Inside a robot's base, a cable bundle lies in a flat spiral. As the robot turns ±180°, this part swings round and winds or unwinds the bundle.

What it meets, measured from the turning axis:
- A vertical steel tube, 59.9 mm outside, that turns with the robot and must carry the part permanently.
- A cable clamp hanging below, with an M6 threaded boss 135 mm out.
- Ribs of the base pass overhead: keep within 5 mm of height and 150 mm of radius, screw head at the clamp excepted.

Design for a 50 N pull at the clamp in any direction. The bundle must not catch on it. Dry, enclosed space; 1,500 a year.

With only 5 mm of height, a flat plate is the obvious form. I laser-cut it from 3 mm DC01 sheet, which needs no tool and welds well to the steel tube.

The outline is drawn tight round two circles: 40 mm radius at the tube and 11 mm at the clamp. The arm is widest where the bending is greatest, and its outline has no corners to catch the cables. The laser leaves the edges of both faces sharp enough to snag or chafe the bundle, so I have them rounded to 0.5 mm all round the outline, before welding. It ends 146 mm from the axis, inside the limit.

A vertical pull of 50 N is the weak direction. Near the tube, 105 mm from the clamp, it gives 5.3 N m on a section about 69 mm wide, or roughly 50 MPa. Sideways the plate is far stiffer.

The 60.2 mm hole slips over the tube and leaves an edge all round for the weld. A 6.6 mm hole takes the clamp's screw from above. Zinc plating comes last, on the arm and tube together: welding over zinc would give off harmful fumes and leave pores in the seam.

The model, in build123d:

```python
"""Guide arm."""

import math
from collections import namedtuple
from build123d import *

def polar(radius, angle, centre=(0, 0)):
    return centre[0] + radius * math.cos(math.radians(angle)), centre[1] + radius * math.sin(math.radians(angle))


AXES = {"x": Axis.X, "y": Axis.Y, "z": Axis.Z}
LEAD_IN = 0.5
SHEET = 3.04
GUIDE_SEAT = 60
GUIDE_REACH = 135
EDGE = 0.5  # radius round the outline on both faces, so that the cables don't catch
SCREWS = {3: (0.5, 3.4, 5.5, 2.5, 6.5), 4: (0.7, 4.5, 7, 3, 8), 5: (0.8, 5.5, 8.5, 4, 10), 6: (1, 6.6, 10, 5, 11), 8: (1.25, 9, 13, 6, 15), 10: (1.5, 11, 16, 8, 17.5)}


def outline(corners):
    """A polygon of (u, v, corner radius)."""
    area = sum(a[0] * b[1] - a[1] * b[0] for a, b in zip(corners, [*corners[1:], corners[0]]))
    with BuildSketch() as sketch:
        Polygon(*[c[:2] for c in corners[::1 if area > 0 else -1]], align=None)
        for u, v, radius in corners:
            if radius:
                fillet(sketch.vertices().sort_by_distance((u, v))[0], radius)
    return sketch.sketch


def belt(circles, grow=0):
    """The outline drawn tight round circles (u, v, radius), given anticlockwise."""
    spans = []
    for a, b in zip(circles, [*circles[1:], circles[0]]):
        out = math.degrees(math.atan2(b[1] - a[1], b[0] - a[0]) - math.acos((a[2] - b[2]) / math.dist(a[:2], b[:2])))
        spans.append((polar(a[2] + grow, out, a), polar(b[2] + grow, out, b), out, b))
    with BuildSketch() as sketch:
        with BuildLine():
            for (start, end, out, b), (onward, _, next_out, _) in zip(spans, [*spans[1:], spans[0]]):
                Line(start, end)
                ThreePointArc(end, polar(b[2] + grow, out + (next_out - out) % 360 / 2, b), onward)
        make_face()
    return sketch.sketch


def level(axis, at):
    """The sketch plane across an axis: its u and v are the other two of x, y, z in their order."""
    return {"x": Plane.YZ.offset(at), "y": Plane.XZ.offset(-at), "z": Plane.XY.offset(at)}[axis]


def pad(sketch, axis, start, end, edges=(0, 0), mode=Mode.ADD, taper=0):
    """Extrudes a sketch along an axis; edges: the radii round its start and its end."""
    way = AXES[axis]
    with BuildPart(mode=Mode.PRIVATE) as block:
        extrude(level(axis, start) * sketch, abs(end - start), dir=way.direction * (end - start), taper=taper)
        for radius, side in zip(edges, (0, -1) if end > start else (-1, 0)):
            if radius:
                fillet(block.edges().group_by(way)[side], radius)
    add(block.part, mode=mode)


def spin(corners, place=Location(), mode=Mode.ADD):
    """Revolves a section of (radius, z) or (radius, z, corner radius) about the z axis of a place."""
    section = place * (Plane.XZ * outline([(*c, 0)[:3] for c in corners]))
    revolve(section, Axis.Z.located(place), mode=mode)


Holes = namedtuple("Holes", "kind axis side at points steps pitch", defaults=[0])


def drilled(face, points, *steps):
    return Holes("drill", *face, points, steps)


def cleared(face, points, screw, through, sunk=0):
    return drilled(face, points, *([(SCREWS[screw][4], sunk)] if sunk else []), (SCREWS[screw][1], through))


def mouths(holes, depth=0):
    """A place for each hole, so deep under its mouth, with z pointing out of it."""
    plane = level(holes.axis, holes.at - holes.side * depth)
    out = AXES[holes.axis].direction * holes.side
    return [Plane(plane.from_local_coords(p), plane.x_dir, out).location for p in holes.points]


def has_lead_in(holes):
    """A seat that holds an O-ring, or that a chamfer mill cannot reach, begins with a shallow step instead."""
    return holes.kind in ("seat", "ream") and holes.steps[0][1] >= 2


def bore(table, place=Location()):
    """Cuts a table of holes; seats and reamed holes get a lead-in."""
    for holes in table.values():
        lead = LEAD_IN if has_lead_in(holes) else 0
        section, top = [(0, 0)] + ([(holes.steps[0][0] / 2 + lead, 0)] if lead else []), lead
        for diameter, depth in holes.steps:
            section += [(diameter / 2, -top), (diameter / 2, -depth)]
            top = depth
        with BuildPart(mode=Mode.PRIVATE) as tool:
            spin([*section, (0, -top)])
        add([place * at * tool.part for at in mouths(holes)], mode=Mode.SUBTRACT, clean=False)


GUIDE_ARM_HOLES = {"tube": drilled(("z", 1, SHEET), [(0, 0)], (GUIDE_SEAT + 0.2, SHEET)), "clamp": cleared(("z", 1, SHEET), [(GUIDE_REACH, 0)], 6, SHEET)}


def guide_arm_outline():
    return belt([(0, 0, 40), (GUIDE_REACH, 0, 11)])


sketch = guide_arm_outline()
holes = GUIDE_ARM_HOLES
thickness = SHEET

with BuildPart() as part:
    pad(sketch, "z", 0, thickness, (EDGE, EDGE))
    bore(holes)

result = part.part
```
